Please design the top closure of a cart's column. A tube slides through it by 250 mm, and a shelf with drinks sits right above. Neither fingers nor liquid may get in, and the tube must not rub: a rail guides it.

Datum: the tube's axis on the column's end face, y back.
- Tube: 76 × 50 mm, corners 6 mm, painted.
- Column: 100 mm wide, y = −53 to 67, 92 mm wide inside as far back as y = 35; M8 threads at (±40, −43) and (±40, 57), in bosses of 14 mm.
- Wiring duct behind it: 94 mm wide, to y = 122, ending 2 mm lower. It holds mains parts and must stay dry.
- Shelf: underside 4 mm up, with a cut-out of 119 × 139 mm centred on y = 7. Its bracket's top plate starts at y = 128; the bracket's cheeks reach forward to y = 30 outside the column, but stay 6 mm below the end face.

Quantity: 250 a year.

Acetal is the choice because a tube at the edge of its tolerance may touch, and acetal slides without marking paint. At 250 a year it is milled from plate.

The bore clears the tube by 0.8 mm all round, enough for tube tolerance and paint but too little for a finger. A kerb 3 mm high round it keeps a puddle out of that gap. It doesn't stop a drink that splashes the tube: this runs down inside the kerb, and an open gap of 0.8 mm would let it into the column. So the bore has a groove 7 mm wide and 3 mm deep, starting 3 mm above the column's end face, for a soft silicone wiper: a foot 1.5 mm thick on the groove's floor, with a lip 0.5 mm thick along its middle. It is moulded as one ring to the bore's shape, because a straight strip would pucker in the corners and leak there. The lip stands 2 mm into the bore, which still closes the 1.6 mm gap left when the tube lies against the other side; where the tube touches the bore, the lip folds into the groove. It does rub the tube, if lightly, and the brief rules out rubbing; but water clings to the tube, and no open gap stops it. So the lead engineer must choose before the wiper is fitted: without it the groove does no harm, but a splash gets into the column. Nothing else on this part is meant to touch the tube.

In the shelf's cut-out the body is 118 × 138 mm and 12 mm thick, deep enough to sink the M8 heads. Behind, it thins to a 4 mm roof that passes under the shelf and ends at y = 127, beyond the duct and just short of the bracket's top plate. A groove 2 mm wide under the edge makes water drip there instead of creeping back to the duct.

A spigot 91.4 mm wide and 12 mm deep centres the part between the column's side walls, and its 64 mm length stays clear of the bosses.

CAD program (CadQuery, mm):

```python
"""Collar. It caps the column and roofs the duct: what is spilt on the shelf drips off its edge, outside both."""

import cadquery as cq

CLEAR = {3: 3.4, 4: 4.5, 5: 5.5, 6: 6.6, 8: 9, 12: 13}
SINK = {3: 6.72, 4: 8.96, 5: 11.2, 8: 17.92}  # heads of ISO 10642
SIDES = (1, -1)


def corners(x, y, centre=(0, 0)):
    return [(centre[0] + i * x, centre[1] + j * y) for i in SIDES for j in SIDES]


COLUMN_W = 100
COLUMN_Y = (-53, 67)
COLUMN_MID = sum(COLUMN_Y) / 2
COLUMN_DEPTH = COLUMN_Y[1] - COLUMN_Y[0]
PORTS = corners(40, 50, (0, COLUMN_MID))
COLLAR_OVER, COLLAR_T, COLLAR_R, COLLAR_EDGE, COLLAR_SPIGOT = 9, 12, 8, 1.5, (91.4, 64, 12)
COLLAR_PLAY = 0.8  # the rail guides the boom; the collar clears the tube's tolerance and its coat
ROOF_T, ROOF_OVER, DRIP_GROOVE, KERB = 4, 5, (2, 1.5, 2.5), 3  # the collar's roof over the duct; groove: width, depth, middle from the edge; kerb round the boom
WIPER_Z, WIPER_DEPTH = (3, 10), 3  # a groove in the bore, for a soft wiper that stops what runs down the boom
BOOM_W = 76
BOOM_D = 50
BOOM_R = 6
DUCT_REAR = 122


def pad(size, radius, z, y=0):
    """A block with rounded corners between two heights, its middle at y."""
    return (
        cq.Workplane("XY", origin=(0, y, z[0]))
        .box(size[0], size[1], z[1] - z[0], centered=(True, True, False))
        .edges("|Z")
        .fillet(radius)
    )


def boom_pad(grow, z):
    """The boom's section, grown all round."""
    return pad((BOOM_W + 2 * grow, BOOM_D + 2 * grow), BOOM_R + grow, z)


COLLAR_SIZE = (COLUMN_W + 2 * COLLAR_OVER, COLUMN_DEPTH + 2 * COLLAR_OVER)


def roof(height, inset=0):
    front, rear = COLUMN_Y[0] - COLLAR_OVER, DUCT_REAR + ROOF_OVER
    return pad((COLLAR_SIZE[0] - 2 * inset, rear - front - 2 * inset), COLLAR_R - inset, (0, height), (front + rear) / 2)


width, depth, inset = DRIP_GROOVE
drip_groove = roof(depth, inset - width / 2).cut(roof(depth, inset + width / 2))

collar = (
    pad(COLLAR_SIZE, COLLAR_R, (0, COLLAR_T), COLUMN_MID)
    .faces(">Z")
    .edges()
    .chamfer(COLLAR_EDGE)
    .union(boom_pad(COLLAR_PLAY + KERB, (0, COLLAR_T + KERB)))
    .union(roof(ROOF_T))
    .cut(drip_groove)
    .union(pad(COLLAR_SPIGOT[:2], 8, (-COLLAR_SPIGOT[2], 0)))
    .cut(boom_pad(COLLAR_PLAY, (-COLLAR_SPIGOT[2], COLLAR_T + KERB)))
    .cut(boom_pad(COLLAR_PLAY + WIPER_DEPTH, WIPER_Z))
)

result = (
    collar.copyWorkplane(cq.Workplane("XY", origin=(0, 0, COLLAR_T)))
    .pushPoints(PORTS)
    .cskHole(CLEAR[8], SINK[8], 90)
)
```
